- Cushions a 4 kg battery pack in its metal box, so that it neither rattles nor gets scratched when it is slid out by hand.
- One pattern must serve all eleven places: four under the pack, four at its sides, two at its ends and one on top.
- Gap between pack and metal: 2.7 mm, but 2.0 mm at the two ends.
- Smallest landings: 30 mm wide on the floor and on top, 70 mm long at the ends.
- The four floor pads carry the pack's 39 N.
- 33,000 a year.

With 33,000 a year of one flat shape, a steel-rule die and foam sheet are the obvious way.

The sheet is 3 mm thick. In the 2.7 mm gaps it is squeezed by a tenth, enough to take up play. With foam that gives 25 kPa at a quarter, that is about 10 kPa, or 16 N a pad. The side and top pads then press with 78 N and the floor pads with 55 N, 133 N in all. Bare foam, with a friction of 0.8 or so, would hold the pack with over 100 N, so the sheet is faced with slip film on the pack's side: at 0.15 the pack slides out with 20 N. At the ends it is squeezed by a third, which does no harm, because the pack doesn't slide along those faces.

The outline is 60 x 26 mm. That leaves 4 mm in all across the 30 mm landings and 5 mm at each end of the 70 mm ones. Four pads on the floor give 4 x 1,560 mm², so the pack's 39 N and the top pad's 16 N press on them with only 9 kPa, and soft foam of that grade will do. The corners have a 2 mm radius.

CAD program (CadQuery, mm):

```python
"""Battery pad."""

import cadquery as cq

PAD = dict(length=60, width=26, t=3)  # soft foam, 25 kPa at a quarter, faced with slip film: the pack slides out with 20 N

t = PAD["t"]

result = (
    cq.Workplane("XY")
    .box(PAD["length"], PAD["width"], t, centered=(True, True, False))
    .edges("|Z")
    .fillet(2)
)
```
